A nylon body shell, 4 mm thick, is screwed to a steel column that stands some way behind its wall. Something must fill that gap at each of two M6 screws, so that tightening doesn't pull the wall in.

- From the column's face to the inside of the shell: 38 mm.
- The screw pulls with up to 1 kN, and the nylon shouldn't be pressed with more than 20 MPa.
- During assembly the upper one passes a notch 16 mm wide.
- It is held by fingers inside the shell while the screw goes in, so no sharp edges.
- 240 a year.

This is a length of tube: 12 mm outside with a 2.5 mm wall, sawn to 38 mm from aluminium 6061-T6 and tumbled to take the burrs off. Nothing is machined.

The 7 mm bore passes the M6 screw with 0.5 mm all round, so the screw finds its way in by itself. The end face has 75 mm², and 1 kN on it presses the nylon with 13 MPa, under the 20 allowed. Outside, 12 mm leaves 2 mm on each side in the 16 mm notch.

The model, in build123d:

```python
"""Torso spacer."""

from build123d import *

ON_BASE = (Align.CENTER, Align.CENTER, Align.MIN)
WALL = 4
BODY_Y = 14  # middle of the column
CONSOLE_Y = 76
TORSO_SPACER_D = 12
TORSO_SPACER_WALL = 2.5
TUBE = 40


def holes(points, d):
    """Holes along z, right through the piece that is being built."""
    with Locations(*[p[:2] for p in points]):
        Cylinder(d / 2, 400, mode=Mode.SUBTRACT)


TORSO_SPACER_L = CONSOLE_Y - WALL - BODY_Y - TUBE / 2

with BuildPart() as spacer:
    Cylinder(TORSO_SPACER_D / 2, TORSO_SPACER_L, align=ON_BASE)
    holes([(0, 0)], TORSO_SPACER_D - 2 * TORSO_SPACER_WALL)

result = spacer.part
```
